A screw actuator in a robot's thigh pushes a steel rod in and out over 90 mm. The rod's section is 16 × 18 mm with 6.4 mm corners. This bush guides the rod where it leaves the housing and stops it from turning with the nut that drives it, on a screw whose lead is 3 mm and whose thrust reaches 8,200 N. It sits in an aluminium nose with a 24 mm bore, 18 mm long, of which a wiper takes the outer 2 mm. An M4 set screw comes through the nose 11.5 mm from its end, along the rod's 16 mm width, and may reach to 10 mm from the axis. No one will grease it in service. Yearly need: 400.

To push with 8,200 N on a 3 mm lead, at an efficiency of some 80%, the nut tries to turn the rod with 8,200 × 0.003 / (2π × 0.8) = 4.9 N m. The bush has to pass that to the nose while the rod slides dry, so I choose acetal.

It is turned to 24.07 mm for a light press in the 24 mm bore, and 16 mm long, which uses all the room behind the wiper. The rod's own section is milled through it with 0.1 mm of play a side, so the whole outline guides and no separate key is needed. The press closes the hole by about its own 0.07 mm, so that about 0.06 mm a side is left in the nose. Milled with 0.06 mm a side, the hole would keep only some 0.02 mm, and warmth takes more of it: the rod might bind.

A press fit in plastic relaxes, so the set screw also stands in a 4.1 mm pocket, 2 mm deep. At about 11 mm from the axis it would carry 445 N, or 445 / (4 × 2) = 56 MPa, below acetal's yield of some 65. The wall under the pocket is still 1.9 mm. Wear of the flats is to be tested.

The part in CadQuery (millimetres):

```python
"""Thigh guide bush. Guides the rod and keeps it from turning; a set screw pins it in the nose.
The bush's inner end lies on z = 0, and the nose's outer end at z = 18."""

import cadquery as cq

LEAD_IN = 0.4


class LEG:
    """Sizes of the thigh's screw actuator. z runs from the fixed eye toward the rod."""
    screw, flats = 18, 16  # the rod's section
    nose, set_screw = 19, (4, 6)
    nut1 = 169.6  # the nut's outer end
    tip = nut1 + nose
    bush = nut1 + 1
    lock = nut1 + 5.5 + set_screw[0] / 2


def lock_seat(u, z):
    """Where the set screw's tip stands in the guide bush."""
    return cq.Workplane("YZ", origin=(u.screw / 2 + 1, 0, z))


def rod_section(u, length, play=0):
    """A length of the rod, from z = 0 up."""
    return (
        cq.Workplane("XY")
        .rect(u.flats + 2 * play, u.screw + 2 * play)
        .extrude(length)
        .edges("|Z")
        .fillet(0.4 * u.flats + play)
    )


u = LEG

bush = (
    cq.Workplane("XY")
    .circle((u.screw + 6.07) / 2)
    .extrude(u.tip - 2 - u.bush)
    .edges("%CIRCLE")
    .chamfer(LEAD_IN)
    .cut(rod_section(u, u.nose, 0.1))  # the press in the nose leaves about 0.06 a side
    .cut(lock_seat(u, u.lock - u.bush).circle((u.set_screw[0] + 0.1) / 2).extrude(3))
)

result = bush
```
